This part shuts the rear of a direct-drive robot motor and carries its rear bearing. Datum: the housing's end face.

- Housing: 175 outside, bore 150.4, eight M5 threads on 165.
- Bearing bush: steel, 61 h5 × 16.5, outer end 28 behind the datum. It must stay tight at 80 °C.
- Loads on the bush: 0.7 kN radial in a stop; a spring inside it pushes forward with 300 N.
- At assembly a 37 mm mandrel on the shaft must be guided here, to keep the magnets off the stator; their gap is 0.8.
- Encoder head: a ring, bore 73.2, seated 14 behind the datum, with three M3 screws at radius 50.
- Rear cover: bore 127.3, flange 150 across seated 7 behind the datum, six M5 screws on 142. The joint must keep dust out.
- An earth terminal, M4, inside the housing.
- 180 a year.

Everything here must run true to the housing, so the bell is turned from 6061. A 150.3 spigot, 5 long, centres it.

The flange is 7 thick, and behind it a 7 mm web carries a boss of 73. The boss holds the bush and centres the encoder head. The bush's bore is 60.91 H7, so the press is 0.047 to 0.09. Aluminium outgrows steel by 61 × 11.5e-6 × 60 = 0.042 at 80 °C, and the bush stays tight.

Below the bush a 4.5 mm floor takes the spring. Its bore is 37.5: the mandrel has 0.25 a side, less than the magnets' gap.

The cover slides over a 127.2 pilot with an O-ring groove, 124 across and 2.65 wide. The cover's screws lie outside that seal, so their threads are blind, and the spigot's ring behind them gives the depth. The threads for head and earth screw go through the web.

CAD program (build123d, mm):

```python
"""End bell. Closes the motor; holds the rear bearing's bush and spring, read head and earth screw."""

import math
from build123d import *

CHAINS = (0, 120, 240)
PITCH = {1.6: 0.35, 3: 0.5, 4: 0.7, 5: 0.8, 6: 1, 7: 0.5, 8: 1.25, 10: 1.5, 30: 1.5}
CLEAR = {1.6: 1.8, 3: 3.4, 4: 4.5, 5: 5.5, 6: 6.6, 8: 9}
RUN_OUT = 2.5  # pitches drilled beyond a blind thread
LEAD = 0.5  # lead-in chamfer
SPIGOT_SLIP = 0.1
BUSH_PRESS = 0.09
MOTOR_D = 175
BELL_T = 7
SPIGOT_L = 5
BELL_PCD, RING_COUNT, RING_START = 165, 8, 22.5
STATOR_D = 150
HOUSING_BORE = STATOR_D + 0.4  # before and behind the stator's seat
REAR_BEARING = (30, 55, 13)
BELL_RECESS_D, BELL_PILOT_L, BELL_BOSS_D, BELL_BOSS_L = 116, 7, 73, 14
BELL_L = BELL_T + BELL_PILOT_L + BELL_BOSS_L
SPRING_L = 3.5
BUSH_D = 61
BUSH_L = REAR_BEARING[2] + SPRING_L
O_RING_D = 124
O_RING_GROOVE = 2.65
O_RING_GLAND = 1.65
SPACER_D = 37
BELL_GUIDE_D = SPACER_D + 0.5  # keeps the magnets off the stator until the rear bearing is in
COVER_PCD = 142
COVER_BORE = O_RING_D + 2 * O_RING_GLAND
ENCODER_COVER_START = 8
ENCODER_COVER_THREAD = 7.5  # blind, since it lies outside the O-ring
READER_R = 50
READER_ANGLE = 290
EARTH_R = 48
EARTH_ANGLE = 10
DOWN = (Align.CENTER, Align.CENTER, Align.MAX)


def polar(r, angle):
    return r * math.cos(math.radians(angle)), r * math.sin(math.radians(angle))


def circle_of(pcd, count, start=0):
    return [polar(pcd / 2, start + 360 * i / count) for i in range(count)]


def turned_by(points, angles=CHAINS):
    return [tuple(Vector(p).rotate(Axis.Z, a))[:2] for a in angles for p in points]


def at_height(z, up=True):
    """A face at z for holes that go down from it, or up from it if it looks down."""
    return [Plane.XY.offset(z), Plane((0, 0, z), x_dir=(1, 0, 0), z_dir=(0, 0, -1))][not up]


def bore(plane, points, d, depth):
    """Holes from a face; the points are given in the piece's coordinates, and fall on the face."""
    spots = [plane.to_local_coords(Vector(p)) for p in points]
    with Locations(plane), Locations(*[(s.X, s.Y) for s in spots]):
        Cylinder(d / 2, depth, align=DOWN, mode=Mode.SUBTRACT)


def tap(plane, points, size, depth):
    bore(plane, points, size, depth)
    bore(plane, points, size - PITCH[size], depth + RUN_OUT * PITCH[size])


def outline(rows, plane=Plane.XY):
    """A polygon from rows (x, y), (x, y, chamfer) or (x, y, 0, radius)."""
    with BuildSketch() as sketch:
        with BuildLine():
            Polyline(*[row[:2] for row in rows], close=True)
        make_face()
        for x, y, *edge in rows:
            if any(edge):
                corner = sketch.vertices().sort_by_distance((x, y))[0]
                chamfer(corner, edge[0]) if edge[0] else fillet(corner, edge[1])
    return plane * sketch.sketch


def half_section(*rows):
    """The half section of a turned piece, from rows (diameter, z, chamfer, radius)."""
    return outline([(d / 2, *rest) for d, *rest in rows], Plane.XZ)


BELL_HOLES = circle_of(BELL_PCD, RING_COUNT, RING_START)
ENCODER_COVER_HOLES = circle_of(COVER_PCD, 6, ENCODER_COVER_START)
READER_FEET = circle_of(2 * READER_R, 3, 60)
READER_HOLES = turned_by(READER_FEET, [READER_ANGLE])
EARTH_HOLE = [polar(EARTH_R, EARTH_ANGLE)]
O_RING_Z = BELL_T + BELL_PILOT_L / 2


def end_bell_section():
    d, floor = BUSH_D - BUSH_PRESS, BELL_L - BUSH_L
    spigot, pilot, web = HOUSING_BORE - SPIGOT_SLIP, COVER_BORE - 0.1, BELL_T + BELL_PILOT_L
    near, far = O_RING_Z - O_RING_GROOVE / 2, O_RING_Z + O_RING_GROOVE / 2
    return half_section(
        (BELL_RECESS_D, -SPIGOT_L, LEAD), (spigot, -SPIGOT_L, LEAD), (spigot, 0), (MOTOR_D, 0, LEAD),
        (MOTOR_D, BELL_T, LEAD), (pilot, BELL_T), (pilot, near), (O_RING_D, near), (O_RING_D, far), (pilot, far),
        (pilot, web, LEAD), (BELL_BOSS_D, web), (BELL_BOSS_D, BELL_L, LEAD), (d, BELL_L, LEAD), (d, floor),
        (BELL_GUIDE_D, floor), (BELL_GUIDE_D, BELL_T, 1), (BELL_RECESS_D, BELL_T))


with BuildPart() as bell:
    revolve(end_bell_section(), Axis.Z)
    bore(at_height(BELL_T), BELL_HOLES, CLEAR[5], BELL_T)
    tap(at_height(BELL_T), ENCODER_COVER_HOLES, 5, ENCODER_COVER_THREAD)
    bore(at_height(BELL_T + BELL_PILOT_L), READER_HOLES, 3, BELL_PILOT_L)
    bore(at_height(BELL_T + BELL_PILOT_L), EARTH_HOLE, 4, BELL_PILOT_L)

result = bell.part
```
